We need the wheel that speeds up a dial's gear train by 9.4, from an arbor that turns less than once to the pointer's pinion. Measured rearward from the movement's front plate, the arbor offers a 2.52 mm seat from 0.1 mm to a 4 mm shoulder at 5.5 mm; the pinion, 15.6 mm away, has 10 leaves of module 0.3 and 20°, shifted +0.4, which extend from 0.1 to 9.9 mm. A round wall of 30.7 mm radius about the pinion's axis encloses it all; the arbor delivers at most 1.5 N mm, the dial is closed, any eccentricity shows at the pointer, and 1,000 wheels are needed a year.

Ten leaves and a ratio of 9.4 call for 94 teeth. The pinion's leaves are shifted outward by 0.4 module, so the wheel's teeth are shifted inward by as much; the centre distance then stays 0.3 × (94 + 10) / 2 = 15.6 mm. The wheel is 28.6 mm across its tips and passes the wall with 0.8 mm to spare.

The tooth force is only 1.5 N mm / 14.1 mm = 0.11 N, so a 1.5 mm rim is ample. On its own it would sit on the thin arbor by 1.5 mm only. A hub, 5 mm across and 3 mm long, lengthens the 2.5 mm bore to 4.5 mm and keeps the rim square. The hub stands against the shoulder, which puts the rim 1 mm behind the plate. The 0.02 mm of interference holds it without a pin.

Free-cutting brass suits such fine teeth. Hub, rim and bore are turned in one chucking, and the teeth are hobbed on the bore, so that they run true to the arbor.

The model, in CadQuery:

```python
"""Rack wheel. The origin is on the arbor's shoulder, 5.5 mm behind the front plate, and z points forward to the plate."""

from math import acos, cos, degrees, pi, radians, sin, tan
import cadquery as cq

FLOAT = 0.2
DIAL_MODULE = 0.3
WHEEL_TEETH = 94
LEAF_SHIFT = 0.4
DIAL_BACKLASH = 0.015
ARBOR_SEAT_D = 2.5
DIAL_WHEEL_T = 1.5
DIAL_HUB = (5, 3)
PRESSURE_ANGLE = 20


def polar(r, angle):
    return r * cos(radians(angle)), r * sin(radians(angle))


def gear_outline(module, teeth, backlash, z, shift=0):
    """Involute teeth, one of them on +x."""
    pitch, slope = module * teeth / 2, radians(PRESSURE_ANGLE)
    base, root, tip = pitch * cos(slope), pitch + (shift - 1.25) * module, pitch + (shift + 1) * module
    thick, middle = module * (pi / 2 + 2 * shift * tan(slope)) - backlash, (root + tip) / 2

    def half_tooth(r):
        roll = acos(base / r)
        return degrees(thick / (2 * pitch) + tan(slope) - slope - tan(roll) + roll)

    outline = cq.Workplane("XY", origin=(0, 0, z)).moveTo(*polar(root, -half_tooth(root)))
    for k in range(teeth):
        a = k * 360 / teeth
        outline = (
            outline
            .threePointArc(polar(middle, a - half_tooth(middle)), polar(tip, a - half_tooth(tip)))
            .threePointArc(polar(tip, a), polar(tip, a + half_tooth(tip)))
            .threePointArc(polar(middle, a + half_tooth(middle)), polar(root, a + half_tooth(root)))
            .threePointArc(polar(root, a + 180 / teeth), polar(root, a + 360 / teeth - half_tooth(root)))
        )
    return outline.close()


teeth = WHEEL_TEETH

hub = cq.Workplane("XY").circle(DIAL_HUB[0] / 2).extrude(DIAL_HUB[1]).edges("%CIRCLE").chamfer(FLOAT)
rim = gear_outline(DIAL_MODULE, teeth, DIAL_BACKLASH, DIAL_HUB[1], -LEAF_SHIFT).extrude(DIAL_WHEEL_T)
wheel = hub.union(rim).faces(">Z").workplane(origin=(0, 0, 0)).hole(ARBOR_SEAT_D)

result = wheel
```
